Design the lower half of a toy's storage box, which is also the stand for the 0.3 kg toy built on its lid. The lid is 132 mm square, rests on this part's rim and must hold on, yet open by hand, many times. Measured from the box's centre and the lid's lower edge, the middle of each lid side has a bar 2.2 mm high with its inner face at 65.05 mm; above the bar is an opening 10.5 mm wide, with room inside up to 5.2 mm. The toy's legs hang outside the box, from 67.5 mm out, and reach 24.4 mm below the lid's lower edge; they must stay at least 10 mm above the table. It is used indoors, and 60,000 are needed a year.

The legs set the height: 24.4 mm of reach plus at least 10 mm of clearance. At 38 mm the toes stay 13.6 mm up.

The front and rear catches bend at every opening, so I mould the tub in PP. Walls are 1.6 mm with 1.3° of draft, and the rim is 130.4 mm square, inside the line of the lid.

A catch 10 mm wide rises 5 mm from the middle of each side. At the front and rear its face stands at 64.9 mm, 0.15 mm from the lid's bar, and its barb reaches 0.8 mm over the bar with 0.3 mm of height to spare. Each barb is an undercut and needs a slide, so the mould has two.

A thin wall alone would give a limp catch. A rib backs each one, 1.7 mm deep at the rim and 5.7 mm near the floor. Its draft takes it from 1.9 mm thick at the floor to 1.2 mm at the rim; low down it is thicker than the 1.6 mm walls, so sink marks may show outside. The four ribs run on across the floor, 5 mm high, and stiffen it too. Raised pads under the front and rear catches show the thumbs where to press. That frees only these two: barbs on the left and right catches, behind the legs, would stay hooked 0.8 mm over their bars, and the lid would not open by hand. So those catches have no barbs and only centre the lid, about 0.2 mm from their bars; the front and rear ones hold it. Their faces have 1° of draft and leave the mould without a slide.

The part in build123d (millimetres):

```python
"""Tub, upright and centred on the box; z = 0 is its underside, and the lid's lower edge lies at z = TUB_H."""

import math
from build123d import *

DRAFT = 1  # degrees
FINE_DRAFT = 0.6  # only the default of rib(); all calls below give their own angle
BOX = 132
BOX_R = 7
TUB_H = 38
TUB_RIM = 130.4
TUB_WALL = 1.6
TUB_DRAFT = 1.3
THUMB = (20, 12.5, 9, 0.5)  # raised pad under the front and rear catch: top width, bottom width, height, rise
TUB_RIB = (1.3, 1.7, 5.5)  # behind each catch: thickness near the rim (draft makes it 1.9 at the floor), depth at the rim and at the floor
FLOOR_RIB = 5  # height of these ribs where they run on across the floor
CATCH_W = 10
CATCH_H = 5  # inside the lid
CATCH_FACE = 64.9  # from the middle of the box
BARB = 0.95  # on the front and rear catches only; reaches 0.8 over the bar of the lid
BARB_PLAY = 0.3  # over the bar of the lid
LATCH_BAR = 2.2


def slope(angle):
    return math.tan(math.radians(angle))


def rib(x, y, start, end, angle=FINE_DRAFT, mode=Mode.ADD):
    """A rib or pocket over the ranges x and y at start, drafted toward end."""
    with BuildSketch(Plane((sum(x) / 2, sum(y) / 2, start), x_dir=(1, 0, 0), z_dir=(0, 0, end - start))) as root:
        Rectangle(abs(x[1] - x[0]), abs(y[1] - y[0]))
    return extrude(root.sketch, abs(end - start), taper=angle, mode=mode)


def outline(points):
    """A face through the points, whichever way round they run."""
    turn = sum(a[0] * b[1] - a[1] * b[0] for a, b in zip(points, [*points[1:], points[0]]))
    return Polygon(*(points if turn > 0 else points[::-1]), align=None)


inside, (thick, top_depth, foot_depth) = TUB_RIM / 2 - TUB_WALL, TUB_RIB
with BuildPart() as catch:
    with BuildSketch(Plane.YZ):
        barb = TUB_H + LATCH_BAR + BARB_PLAY
        outline([(inside, TUB_H - 1), (CATCH_FACE, TUB_H - 1), (CATCH_FACE, barb), (CATCH_FACE + BARB, barb), (CATCH_FACE + BARB, barb + 0.5), (CATCH_FACE, TUB_H + CATCH_H), (inside + 0.1, TUB_H + CATCH_H)])
    extrude(amount=CATCH_W / 2, both=True)
    rib((-CATCH_W / 2, CATCH_W / 2), (0, BOX + 1), TUB_H - 1, TUB_H + CATCH_H, DRAFT, Mode.INTERSECT)
with BuildPart() as plain_catch:  # left and right, behind the legs, where no thumb could free a barb
    rib((-CATCH_W / 2, CATCH_W / 2), (inside, CATCH_FACE), TUB_H - 1, TUB_H + CATCH_H, DRAFT)
with BuildPart() as thumb:
    with BuildSketch(Plane((0, TUB_RIM / 2, TUB_H), x_dir=(1, 0, 0), z_dir=(0, -1, slope(TUB_DRAFT)))) as pad:
        outline([(-THUMB[0] / 2, 1), (-THUMB[1] / 2, -THUMB[2]), (THUMB[1] / 2, -THUMB[2]), (THUMB[0] / 2, 1)])
        fillet(pad.vertices().group_by(Axis.Y)[0], 2)
    extrude(amount=THUMB[3], both=True)
    split(bisect_by=Plane.XY.offset(TUB_H), keep=Keep.BOTTOM)
with BuildPart() as stiffener:
    with BuildSketch(Plane.YZ):
        wall, floor = inside - TUB_H * slope(TUB_DRAFT), TUB_WALL + FLOOR_RIB
        outline([(0, 1), (wall + 0.5, 1), (inside + 0.5, TUB_H + CATCH_H - 1), (inside - 0.3, TUB_H + CATCH_H - 1), (inside - top_depth, TUB_H), (wall - foot_depth, floor + 3), (wall - foot_depth - 6, floor), (0, floor)])
    extrude(amount=thick, both=True)
    rib((-thick / 2 - 0.3, thick / 2 + 0.3), (-1, BOX), 0, TUB_H + CATCH_H, 0.5, Mode.INTERSECT)
with BuildPart() as tub:
    with BuildSketch(Plane((0, 0, TUB_H), z_dir=(0, 0, -1))):
        RectangleRounded(TUB_RIM, TUB_RIM, BOX_R - 0.8)
    extrude(amount=TUB_H, taper=TUB_DRAFT)
    fillet(tub.edges().group_by(Axis.Z)[0], 1.2)
    with BuildSketch(Plane((0, 0, TUB_H), z_dir=(0, 0, -1))):
        RectangleRounded(2 * inside, 2 * inside, BOX_R - 0.8 - TUB_WALL)
    room = extrude(amount=TUB_H - TUB_WALL, taper=TUB_DRAFT, mode=Mode.PRIVATE).solid()
    add(room.fillet(0.5, room.edges().group_by(Axis.Z)[0]), mode=Mode.SUBTRACT)
    with PolarLocations(0, 2):
        add(thumb.part)
    with PolarLocations(0, 4):
        add(stiffener.part)
    with PolarLocations(0, 2):
        add(catch.part)
    with PolarLocations(0, 2, 90):
        add(plain_catch.part)

result = tub.part
```
